- One of two opposed pistons that turn an actuator's pinion by a quarter turn.
- Datum: inner face of the head, on the axis of the 80 mm bore.
- Pinion: 16 teeth, module 2, 20 degrees, 40 mm wide, 37.2 mm over its tips. Its axis crosses the bore 34 mm inward of the datum when closed. The rack's reference line, where tooth and gap are equally wide, is 16.6 mm off the bore axis.
- Stroke: 25.1 mm outward, plus 1.4 mm of trim at each end. When closed, the end cap is 41 mm outward of the datum, and the opposite piston's head 68 mm inward.
- Carries an O-ring 74.5 x 3, a guide band 3.8 mm wide and 1.45 mm thick, and behind the teeth a pad 15.8 mm long with its flat 36.2 mm off axis.
- 8 bar: 4.0 kN. 10,000 a year.

Air pushes on the middle of the head, but the teeth pull at the pinion's pitch radius, 16 mm to one side. That tilts the piston with 4.0 kN x 16 mm = 64 Nm and bends the corner between head and rack, and the shape follows from it.

Head and rack are one A380 die casting, with grooves and teeth cut afterwards. Two gussets 4.5 mm thick tie the head to the rack. They slope to clear the pinion and run out in a 4 mm radius before the first tooth.

The head is 79.6 mm across and 14 mm thick, with room for the band and O-ring side by side. The O-ring's groove leaves 2.55 mm for its 3 mm cord, a squeeze of 15 percent.

The rack is 65 mm long, which leaves 3 mm to the other head when closed, enough for both pistons' trim. Cored cells keep its walls even, with 4.9 mm left under the tooth roots.

The part in build123d (millimetres):

```python
"""Piston."""

from math import degrees, pi, radians, tan
from build123d import *

BORE = 80
MODULE = 2
TEETH = 16
SHIFT = 0.3
BACKLASH = 0.08
PRESSURE = radians(20)
PITCH_R = MODULE * TEETH / 2
TIP_R, ROOT_R, RACK_LINE = (PITCH_R + MODULE * (SHIFT + k) for k in (1, -1.25, 0))
PISTON_X, HEAD_T, RACK_L, RACK_W, RACK_BACK = 34, 14, 65, 38, 39
RACK_CELLS = [(-55, 12, 24), (-32, 26, 24), (-8.5, 13, 20)]  # x, length, floor
GUSSET_L, GUSSET_H, GUSSET_Z, GUSSET_T, COVE_R, RACK_FILLET = 21, 23.5, 13, 4.5, 4, 1.2
COVE = [(0, 12, 0), (-34, 12, 0), (-GUSSET_L, -24, COVE_R)]  # x, y, corner radius
BAND_T, BAND_W, BAND_X, RING_X, RING_W, RING_H = 1.5, 4, 2, 8, 4, 2.55
SHOE_X = -47
SHOE_L = 16
SHOE_Y = 36.2
RACK_GAPS = [k * pi * MODULE - PISTON_X for k in range(-5, 2)]
DRAFT = 1.5


def turned(points, axis=Axis.Z, mode=Mode.ADD):
    """Revolves (radius, place along the axis) points."""
    with BuildSketch(Plane.XZ if axis == Axis.Z else Plane.YX) as half:
        with BuildLine():
            Polyline(*points, close=True)
        make_face()
    revolve(half.sketch, axis, mode=mode)


def groove(root_r, start, width, axis=Axis.Z):
    turned([(root_r, start), (root_r + 4, start), (root_r + 4, start + width), (root_r, start + width)], axis, Mode.SUBTRACT)


def rounded(corners):
    """An outline from (x, y, corner radius) points."""
    with BuildSketch() as outline:
        with BuildLine():
            Polyline(*[c[:2] for c in corners], close=True)
        make_face()
        for x, y, r in corners:
            if r:
                fillet(outline.vertices().sort_by_distance((x, y, 0))[0], r)
    return outline.sketch


def drafted(outline, height, angle=DRAFT, mode=Mode.ADD, edge=0):
    """Extrudes each face of a sketch, narrowing by the angle; edge rounds the end that it starts from."""
    for face in outline.faces():
        way = face.normal_at() * height
        with BuildPart() as block:
            extrude(face, abs(height), dir=way.normalized())
            draft(block.faces().filter_by(Axis((0, 0, 0), way), reverse=True), Plane(face.center(), z_dir=way), angle)
            if edge:
                fillet(block.edges().group_by(Axis((0, 0, 0), way))[0], edge)
        add(block.part, mode=mode)


def piston_casting(stock=0):  # the head's inner face is x = 0
    face = RACK_LINE - MODULE
    with BuildPart() as p:
        turned([(0, 0), (BORE / 2 + 0.3, 0), (BORE / 2 + 0.7, HEAD_T + stock), (0, HEAD_T + stock)], Axis.X)
        with BuildSketch(Plane.YZ) as rack:
            Circle(RACK_BACK)
            with Locations((1.5 - face, 0)):
                Rectangle(BORE, RACK_W, align=(Align.MAX, Align.CENTER), mode=Mode.INTERSECT)
            fillet(rack.vertices(), 1.5)
        extrude(amount=-RACK_L, taper=1)
        with BuildSketch(Plane.YZ):  # two gussets carry the head's bending into the rack
            with Locations((-face, -GUSSET_Z), (-face, GUSSET_Z)):
                Rectangle(GUSSET_H, GUSSET_T, align=(Align.MIN, Align.CENTER))
        extrude(amount=-GUSSET_L, taper=DRAFT)
        front = p.faces().sort_by_distance((-RACK_L / 2, -face, 0))[0]
        fillet([e for e in front.edges() if -GUSSET_L - 1 < e.center().X < -1], RACK_FILLET)
        fillet(p.faces().sort_by_distance((0, 0, 0))[0].inner_wires()[0].edges(), RACK_FILLET)
        with BuildSketch():  # their slope runs out in a cove before the first tooth
            add(rounded(COVE))
        extrude(amount=RACK_W / 2, both=True, mode=Mode.SUBTRACT)
        for x, length, floor in RACK_CELLS:
            with BuildSketch(Plane.XZ.offset(floor), mode=Mode.PRIVATE) as cells:
                with Locations((x, -7.2), (x, 7.2)):
                    RectangleRounded(length, 9.5, 2)
            drafted(cells.sketch, 20, -2, Mode.SUBTRACT, 1)
        with BuildSketch(Plane.YZ.offset(4.5), mode=Mode.PRIVATE) as pockets:
            Circle(BORE / 2 - 6.5)
            for angle in (30, 90, 150):
                Rectangle(BORE, 4, rotation=angle, mode=Mode.SUBTRACT)
            Circle(9, mode=Mode.SUBTRACT)
            fillet(pockets.vertices(), 1.5)
            Circle(5)
        drafted(pockets.sketch, HEAD_T, -3, Mode.SUBTRACT, 1)
    return p.part


HEAD_R = BORE / 2 - 0.2


def rack_gaps():
    gap, flank = pi * MODULE / 4 + BACKLASH / 2, MODULE * tan(PRESSURE)
    with BuildPart() as p:
        with BuildSketch() as gaps:
            with Locations(*[(x, -RACK_LINE) for x in RACK_GAPS]):
                Trapezoid(2 * (gap + 1.25 * flank), 2.5 * MODULE, 90 - degrees(PRESSURE), rotation=180)
            fillet(gaps.vertices().group_by(Axis.Y)[0], 0.3 * MODULE)
        extrude(amount=RACK_W / 2 + 1, both=True)
    return p.part


with BuildPart() as p:
    add(piston_casting())
    groove(HEAD_R, -RACK_FILLET, HEAD_T + RACK_FILLET, Axis.X)
    groove(BORE / 2 - BAND_T, BAND_X, BAND_W, Axis.X)
    groove(BORE / 2 - RING_H, RING_X, RING_W, Axis.X)
    with BuildSketch():
        with Locations((-GUSSET_L, MODULE - RACK_LINE)):
            Rectangle(RACK_L, 5, align=(Align.MAX, Align.MIN))
        with Locations((SHOE_X, -SHOE_Y)):
            Rectangle(SHOE_L, 5, align=(Align.CENTER, Align.MAX))
    extrude(amount=RACK_W / 2, both=True, mode=Mode.SUBTRACT)
    add(rack_gaps(), mode=Mode.SUBTRACT)

result = p.part
```
